We need a tray that carries the laser scanner and main board over the front mechanics of a round floor robot. Origin on the floor at the centre; x left, y rear, z up, in mm.

- Chassis posts, tops at z 22: (−62, −50), (−6, −66), (96, −88), for 2.9 screws.
- Scanner, 0.17 kg: feet at z 60, (±32, −60), (43, −28), (−68, −27). Its underside is at z 56; its 24.4 motor hangs at (−48, −32).
- Board: z 58, holes at (±48, −112), (±13, −78).
- Battery pocket: top z 52.5, x 20 to 63, y −97 to −21.5. Its 14 × 10 contacts rise at (41.5, −50); the tray holds down their 19 × 15 flange, top z 52.7, when the battery is plugged in from below.
- Brush motor, 32 across, to z 56 at (−38, −85); its gear case, to z 34, runs from there to (−96, −95).
- Body-screw posts, 12 across: (±75.5, −65.5), (−40, −132.5).
- Bumper springs and switches: to z 44, x ±53 to ±79, ahead of y −115. The switches' leads come up at (±82, −112).
- Wheel housings: beyond x ±78, behind y −72.
- Caster housing: 51 across, to z 31.5, its shaft to z 42.5, at (0, −112.5).
- Battery hatch's screw posts: 6 across, to z 22.5, at (12, −33), (12, −85).
- Chassis rim: slopes up from radius 133; flat top at z 22 from radius 139, both about (0, 4), out to radius 145 about the origin.
- Keep clear: beyond radius 146; x ±48 ahead of y −128.

V-0 needed. 100,000 a year.

The standing load is only about 2 N of scanner and board, but the scanner must stay level. Plugging in the battery also pushes the deck up for a moment. The contacts lie 26 mm behind the line of two screws 104 mm apart, so only the 3 mm deck behind that line is counted, with 42 mm of width left beside the contacts' hole. At an assumed 30 N it sees about 30 × 104 / 4 / (42 × 3² / 6) = 12 MPa, which PC-ABS bears easily. So this is a question of stiffness and of finding room.

A 3 mm deck at z 52.7 just clears the battery pocket. Partitions, 3 mm thick at the root, hang from it, as low as z 17.5, between the mechanics and stiffen it. Three deep wells reach down to the chassis posts at z 22, with the screw heads at their bottom. The three posts lie almost in one line, so the front wall also stands on the chassis rim ahead of them, and the deck on the contacts' flange behind them; this keeps the tray from rocking.

Holes let the brush motor, scanner motor, battery contacts, body-screw posts and switch leads through. The front wall is cut away up to z 46 over the bumper's springs and switches. Posts on top set scanner and board at their own heights, 60 and 58.

It is injection moulded in flame-retardant PC-ABS. Everything draws straight up or down, so the tool needs no slide. The partitions' roots have a 1.25 mm radius. Of the eight screw holes for scanner and board, seven go right through; the eighth ends in a partition and is blind.

The model, in build123d:

```python
"""Inner chassis."""

import math
from build123d import *

WALL = 2.5  # shells
STRONG = 3  # the decks that carry load
THIN = 2  # inner housings and covers
DRAFT = 0.6  # degrees
COVE = WALL / 2
BOSS, PILOT, CLEAR = 6, 2.3, 3.2  # for 2.9 thread-forming screws
LIP_TOP = 22
LIP_R = 145
TRAY_LOW, TRAY_BACK, TRAY_NOTCH, TRAY_FOOT = 52.7, -23, (48, -128), 17.5  # the inner chassis
TRAY_TOP = TRAY_LOW + STRONG
TRAY_SCREWS = [(-62, -50), (-6, -66), (96, -88)]
WELLS = [(-75.5, -65.5), (75.5, -65.5), (-148, 14), (148, 14), (-40, -132.5), (-78.6, 125), (78.6, 125)]
WELL_BORE = 8.5
WELL_D = 11.7
RETURN_Z = 40
FEELER = (72, -121.5)
TURRET = (0, -32)
LIDAR_EARS, LIDAR_SEAT = [(-32, -60), (32, -60), (43, -28), (-68, -27)], 60
LIDAR_MOTOR_X = -48
MESHES = [(0.5, 12, 30), (0.6, 12, 33), (0.7, 12, 35), (0.8, 12, 34)]  # module, pinion, wheel, from the motor on
CASE_TOP = 11.7
HOUSING_FRONT, MOTOR_BAY = -70, (80, -61.5, -26)  # inside faces
PACK_LEAD = (41.5, -50)
BRUSH = (-96, -95)
BRUSH_FACE = LIP_TOP + CASE_TOP  # the motor's face
BRUSH_TRAIN = (-10,) * 4  # seen from below
MAIN_AT = (0, -99, 58)
MAIN_POSTS = [(-48, -112), (48, -112), (-13, -78), (13, -78)]


def polar(r, degrees, about=(0, 0)):
    return about[0] + r * math.cos(math.radians(degrees)), about[1] + r * math.sin(math.radians(degrees))


def heading(a, b):
    return math.degrees(math.atan2(b[1] - a[1], b[0] - a[0]))


def disc(at, d):
    return Face(Wire.make_circle(d / 2, Plane((*at, 0))))


def outline(points, r=0):
    face = Face(Wire.make_polygon([(*p, 0) for p in points]))
    return face.fillet_2d(r, face.vertices()) if r else face


def rect(x0, x1, y0, y1, r=0):
    (x0, x1), (y0, y1) = sorted((x0, x1)), sorted((y0, y1))
    return outline([(x0, y0), (x1, y0), (x1, y1), (x0, y1)], r)


def patch(at, w, h, r=0):
    return rect(at[0] - w / 2, at[0] + w / 2, at[1] - h / 2, at[1] + h / 2, r)


def hull(*circles):
    """The outline of a band drawn tight round circles (centre, radius)."""
    start = now = min(circles, key=lambda c: c[0][1] - c[1])
    normal, runs = -90, []
    while not runs or now != start or len(runs) < 2:
        ways = [((heading(now[0], c[0]) - math.degrees(math.acos((now[1] - c[1]) / gap)) - normal + 1e-6) % 360, c)
                for c in circles if (gap := math.dist(now[0], c[0])) > abs(now[1] - c[1])]
        turn, ahead = min(ways)
        normal += turn - 1e-6
        runs.append((now, ahead, normal))
        now = ahead
    edges = []
    for (a, b, normal), (_, _, onward) in zip(runs, runs[1:] + runs[:1]):
        edges.append(Edge.make_line(polar(a[1], normal, a[0]), polar(b[1], normal, b[0])))
        edges.append(Edge.make_three_point_arc(*[polar(b[1], normal + (onward - normal) % 360 * k, b[0]) for k in (0, 0.5, 1)]))
    return Face(Wire(edges))


def stadium(a, b, d):
    return hull((a, d / 2), (b, d / 2))


def prism(face, z0, z1, draft=DRAFT, on=Plane.XY):
    """The outline at z0, drawn to z1; it narrows on the way by the draft."""
    solid = Solid.extrude(face.moved(Pos(0, 0, z0)), (0, 0, z1 - z0))
    if draft:
        walls = [f for f in solid.faces() if abs(f.normal_at().Z) < 0.5]
        solid = solid.draft(walls, Plane((0, 0, z0), z_dir=(0, 0, z1 - z0)), draft)
    return solid.moved(on.location)


def pad(faces, z0, z1, draft=DRAFT, on=Plane.XY, mode=Mode.ADD):
    add([prism(f, z0, z1, draft, on) for f in (faces if isinstance(faces, list) else [faces])], mode=mode)


def pocket(faces, z0, z1, draft=DRAFT, on=Plane.XY):
    pad(faces, z0, z1, draft, on, Mode.SUBTRACT)


def level(shape, z):
    """The edges of a shape that lie at one height."""
    return [e for e in shape.edges() if all(abs((e @ k).Z - z) < 1e-4 for k in (0, 0.5, 1))]


def domed(face, z0, z1, r, on=Plane.XY):
    """A prism whose far end meets its walls in a radius: a cap, or the room in a pocket."""
    solid = prism(face, z0, z1)
    return solid.fillet(r, level(solid, z1)).moved(on.location)


def rooted(solid, z, r, way=1):
    """What stands of a wall or post on a floor at z, with a fillet round its root; way is -1 if it hangs."""
    floor = prism(patch((0, 0), 3 * FAR, 3 * FAR), z, z - way * FAR, 0)
    whole = (solid + floor).solid()
    return whole.fillet(r, [e for e in level(whole, z) if e.length < 3 * FAR - 1]) - floor


def webbed(faces, r):
    """Outlines run together, with a radius wherever two of them meet."""
    corners = [v for f in faces for v in f.vertices()]
    meet = lambda face: [v for v in face.vertices() if min(math.dist(v, c) for c in corners) > 1e-3]
    return [f.fillet_2d(r, meet(f)) if meet(f) else f for f in (Sketch() + [f if f.normal_at().Z > 0 else -f for f in faces]).faces()]


def posts(places, d, root, tip):
    """Round posts, d across at the tip."""
    pad([disc(p, d) for p in places], tip, root, -DRAFT)


def widened(d, height):
    """How wide a drafted post or hole is so far from its narrow end."""
    return d + 2 * height * math.tan(math.radians(DRAFT))


def holes(places, d, z0, z1, on=Plane.XY):
    pocket([disc(p, d) for p in places], z0, z1, 0, on)


def pilots(places, d, mouth, floor):
    """Blind holes for thread-forming screws, d across at half their depth."""
    pocket([disc(p, d + abs(mouth - floor) * math.tan(math.radians(DRAFT))) for p in places], mouth, floor)


def bores(places, d, z0, z1):
    """Holes that two drafted pins form, d across where these meet."""
    for end in (z0, z1):
        pocket([disc(p, d) for p in places], (z0 + z1) / 2, end, -DRAFT)


def both(face):
    return [face, face.mirror(Plane.YZ)]


FAR = 200


def from_brush(points):
    """Points of the side brush's gear case, which lies face down, as places on the chassis."""
    return [(BRUSH[0] + u, BRUSH[1] - v) for u, v in points]


def tray_plan(inset=0):
    """The inner chassis ends at the wheel housings and leaves the sensors' window free."""
    (x, y), bay = TRAY_NOTCH, MOTOR_BAY[0] - THIN - 1.5
    return (disc((0, 0), 2 * (LIP_R - inset)) - [rect(-FAR, FAR, TRAY_BACK, FAR), rect(-x, x, -FAR, y), *both(rect(bay, FAR, HOUSING_FRONT - THIN - 2, 0))]).face()


def centre_distance(mesh):
    return mesh[0] * (mesh[1] + mesh[2]) / 2


def shafts(start, ways, meshes):
    """The axes of a train, from its output to its motor."""
    places = [start]
    for way, mesh in zip(ways, reversed(meshes)):
        places.append(polar(centre_distance(mesh), way, places[-1]))
    return places


BRUSH_SHAFTS = shafts((0, 0), BRUSH_TRAIN, MESHES)

motor, lidar_motor = from_brush(BRUSH_SHAFTS)[-1], (TURRET[0] + LIDAR_MOTOR_X, TURRET[1])
across = [(-29, -32.5, 6.5), (-50, -75, 17), (-64, -45, 17), (-78, 67.5, 116), (-103, 27, 95)]  # y, from, to
along = [(-64, -27, -59), (-31, -27.5, -64), (-17, -29, -88), (5, -27.5, -84), (69, -26, -56), (69, -76.5, -103), (85, -78, -103), (58, -103, -113)]
ribs = [rect(x0, x1, y - 1.5, y + 1.5) for y, x0, x1 in across] + [rect(x - 1.5, x + 1.5, y0, y1) for x, y0, y1 in along]
wells = [disc(p, widened(WELL_D, TRAY_LOW - LIP_TOP)) for p in TRAY_SCREWS]
with BuildPart() as tray:
    pad(tray_plan(), TRAY_LOW, LIP_TOP)
    add(domed(disc((0, 0), widened(2 * (LIP_R - STRONG), TRAY_LOW - LIP_TOP)), LIP_TOP, TRAY_LOW, COVE), mode=Mode.SUBTRACT)
    pocket(both(rect(0, FEELER[0] + 9, -FAR, 0)), LIP_TOP, RETURN_Z + 6)  # the bumper's springs and switches
    pocket(rect(BRUSH[0] - 26, 0, -FAR, BRUSH[1] + 12), LIP_TOP, BRUSH_FACE + 1)
    add([rooted(prism(plan, TRAY_LOW, TRAY_FOOT), TRAY_LOW, COVE, -1) for plan in webbed(ribs + wells, COVE)])
    pocket(rect(FEELER[0] + 1, FAR, -FAR, HOUSING_FRONT), TRAY_FOOT, LIP_TOP)  # over the chassis's sloping rim
    pocket([disc(p, WELL_D + 1) for p in TRAY_SCREWS], TRAY_FOOT, LIP_TOP)
    pad(tray_plan(), TRAY_LOW, TRAY_TOP, 0)
    posts(LIDAR_EARS, BOSS, TRAY_TOP, LIDAR_SEAT)
    posts(MAIN_POSTS, BOSS, TRAY_TOP, MAIN_AT[2])
    posts(MAIN_POSTS, BOSS, TRAY_LOW, TRAY_LOW - 3)
    posts(LIDAR_EARS[:1], BOSS - 1, TRAY_LOW, TRAY_LOW - 4.5)  # closes the hole that ends in a partition
    openings = [disc(p, WELL_D + 1.5) for p in WELLS[:2] + WELLS[4:5]] + [disc(lidar_motor, 26), hull((motor, 17), ((motor[0] - 49, motor[1] - 10), 3.5)), patch(PACK_LEAD, 15, 11, 1)]
    pocket(openings, TRAY_LOW - COVE, TRAY_TOP, 0)
    pocket(both(stadium((FEELER[0] + 10, -115), (FEELER[0] + 10, -108), 6)), TRAY_LOW, TRAY_TOP, 0)
    pocket([disc(p, WELL_BORE + 0.6) for p in TRAY_SCREWS], TRAY_TOP, LIP_TOP + THIN)
    holes(TRAY_SCREWS, CLEAR, LIP_TOP, LIP_TOP + THIN)
    bores(LIDAR_EARS[1:] + MAIN_POSTS, PILOT - 0.05, TRAY_LOW - 3, LIDAR_SEAT)
    pilots(LIDAR_EARS[:1], PILOT, LIDAR_SEAT, TRAY_LOW - 3)

result = tray.part
```
